- Covers the hip drive and thigh electronics of a walking trainer's left leg, and turns with them.
- Datum: hip axis; z runs outward from the drive's inner face.
- Drive: 113 across up to z 27, 104 up to z 47, 82 up to z 66; screw heads on a 57 mm board end at z 73.
- A disc that doesn't turn with the leg ends at z −1.
- Thigh link: 64 wide, side flats 58.7 apart from z 7. M3 threads in both flats, 104 and 162 below the axis, at z 11. Wires reach z 53 and leave at the lower end, through a slotted 6 mm cap that is glued to the cover, 234 to 240 below the axis.
- At the rear: a lamp board's edge 33 from the centreline, shining out 80 below the axis at z 36, behind a 34 × 12 glued lens; a cable boot for a 16 mm hole, level with the axis at z 57.
- A 98 mm badge goes on the outer face.
- A fixed arm support passes 84 above the axis.
- Knocks, disinfectant.
- 150 a year, no mould budget.

At 150 a year without a mould, this is printed in PA12 powder and painted. Printing also allows the side duct and inner ribs in one piece.

A drum covers the drive and flows into a sleeve over the thigh. The wall is 2.5. The drum is 120 across at its rim, which leaves 1 round the 113 housing and 24 to the arm support. The drum tapers by 1° a side, so the gap to the housing shrinks to 0.65 at z 27. It ends at z 76.5, 1 clear of the board's screws inside. The rim starts at z 7, 8 away from the disc that stands still.

The sleeve is 64 wide, so its front wall sits on the link's flat and finishes flush with it. Its top at z 57 clears the wires by 1.5. It runs to 234 below the axis and is open at the end, where the cap goes on.

The lamp board is too wide for that, so the rear side bulges out by 5. There the wall stands off the link, and thin ribs beside each screw keep it from being pulled in. The lamp window is 26 × 6, which leaves a border to glue the lens to. A 0.3 recess locates the badge.

The part in FreeCAD (millimetres):

```python
"""Left hip cover."""

import math
import FreeCAD as App
import Part
from FreeCAD import Vector

CLEAR = {2.5: 2.7, 3: 3.4, 4: 4.5, 5: 5.5, 6: 6.6, 8: 9, 10: 11}
DRAFT = 1
DRAFT_SLOPE = math.tan(math.radians(DRAFT))
GROMMET_D = 16
COVER_D = 120
COVER_LOW = 7
COVER_TOP = 76.5
COVER_WALL = 2.5
BADGE_D = 98
BADGE_SINK = 0.3
LINK_W = 64
SLEEVE_TOP = 57
END_CAP = 6
BULGE, BULGE_TOP, LENS, LENS_AT, ENTRY_Z = 5, 46, (34, 12, 2), (-80, 36), 57
THIGH_SLEEVE = 240
THIGH_BULGE = 218
COVER_SCREWS = (-104, -162)
COVER_SCREW_Z = 11
X, Y, Z = Vector(1, 0, 0), Vector(0, 1, 0), Vector(0, 0, 1)


def heading(start, end):
    return Vector(end[0] - start[0], end[1] - start[1], 0).normalize()


def outline(points, z=0, inset=0):
    """A closed wire through convex, counterclockwise corners (x, y) or (x, y, radius), with its sides moved in by inset."""
    corners = []
    for k, point in enumerate(points):
        a, b = heading(points[k - 1], point), heading(point, points[(k + 1) % len(points)])
        turn = a.getAngle(b)
        at = Vector(point[0], point[1], z) + (Z.cross(a) + Z.cross(b)) * (inset / (1 + a.dot(b)))
        radius = point[2] - inset if len(point) > 2 else 0
        reach = radius * math.tan(turn / 2)
        middle = at + (b - a).normalize() * (radius / math.cos(turn / 2) - radius)
        corners.append((at - a * reach, middle, at + b * reach))
    edges = []
    for k, (start, middle, end) in enumerate(corners):
        edges.append(Part.makeLine(corners[k - 1][2], start))
        if (end - start).Length > 1e-6:
            edges.append(Part.Arc(start, middle, end).toShape())
    return Part.Wire(edges)


def tapered(points, low, high, slope):
    """A prism along z whose sides lean inwards by the slope."""
    return Part.makeLoft([outline(points, low), outline(points, high, (high - low) * slope)], True, True)


def cover_form(sleeve, bulge_end, i=0):
    """A drum that flows into a sleeve, with the cable duct along its +x side; with i, the room under that wall."""
    half, top, end = LINK_W / 2 - i, SLEEVE_TOP - i, END_CAP - sleeve
    lean = (top - COVER_LOW) * DRAFT_SLOPE

    high = COVER_TOP - COVER_LOW - i
    drum = Part.makeCone(COVER_D / 2 - i, COVER_D / 2 - i - high * DRAFT_SLOPE, high, Vector(0, 0, COVER_LOW))
    drum.rotate(Vector(0, 0, 0), Z, 90)  # keeps the seam away from the grommet
    drum = drum.makeFillet(5 - i, [e for e in drum.Edges if e.BoundBox.ZMin > COVER_TOP - i - 0.1])

    section = Part.Face(outline([(-half, COVER_LOW), (half, COVER_LOW), (half - lean, top, 10 - i), (lean - half, top, 10 - i)]))
    section.Placement = App.Placement(Vector(0, 0, 0), App.Rotation(X, 90))
    form = drum.fuse(section.extrude(Y * (end - 1))).removeSplitter()  # 1 mm past the end
    joint = [
        e for e in form.Edges
        if -COVER_D / 2 - 1 < e.CenterOfMass.y < -40 and COVER_LOW + 1 < e.CenterOfMass.z < top + 1
    ]
    form = form.makeFillet(8 + i, joint)

    duct = [(half - 3, i / 3 - bulge_end - 10), (half + BULGE, i / 3 - bulge_end, 6 - i), (half + BULGE, -36), (half - 3, -36)]
    form = form.fuse(tapered(duct, COVER_LOW, BULGE_TOP - i, DRAFT_SLOPE)).removeSplitter()

    if i:
        wall = App.Placement(
            Vector(half + 0.2, 0, 0),
            App.Rotation(Y, Vector(-DRAFT_SLOPE, 0, 1), Vector(1, 0, DRAFT_SLOPE), "ZXY"),
        )
        for y in [screw + side for screw in COVER_SCREWS for side in (-2.8, 2.8)]:  # ribs beside the screws
            rib = Part.Face(outline([(y - 0.5, COVER_LOW), (y + 0.5, COVER_LOW), (y + 0.9, BULGE_TOP), (y - 0.9, BULGE_TOP)]))
            rib.Placement = wall
            form = form.cut(rib.extrude(X * (2 * BULGE)))
    else:
        beyond = Part.makeBox(2 * LINK_W, 10, COVER_TOP, Vector(-LINK_W, end - 10, 0))
        beyond.rotate(Vector(0, end, COVER_LOW), X, -DRAFT)
        form = form.cut(beyond)
    return form


def lamp_window():
    w, h = (LENS[0] - 8) / 2, (LENS[1] - 6) / 2
    window = tapered([(-w, -h, 2), (w, -h, 2), (w, h, 2), (-w, h, 2)], 0, 70, -DRAFT_SLOPE)
    window.Placement = App.Placement(
        Vector(LINK_W / 2 + BULGE - COVER_WALL - 1, *LENS_AT), App.Rotation(Y, Z, X, "ZXY")
    )
    return window


sleeve = THIGH_SLEEVE
bulge_end = THIGH_BULGE

cover = cover_form(sleeve, bulge_end)
cover = cover.cut(cover_form(sleeve, bulge_end, COVER_WALL))
cover = cover.cut(Part.makeCylinder((BADGE_D + 0.6) / 2, BADGE_SINK, Vector(0, 0, COVER_TOP), -Z))
cover = cover.cut(lamp_window())
cover = cover.cut(Part.makeCylinder(GROMMET_D / 2, 8, Vector(COVER_D / 2 + 1, 0, ENTRY_Z), -X))
for y in COVER_SCREWS:
    cover = cover.cut(Part.makeCylinder(CLEAR[3] / 2, 2 * LINK_W, Vector(LINK_W, y, COVER_SCREW_Z), -X))

result = cover.removeSplitter()
Part.show(result)
```
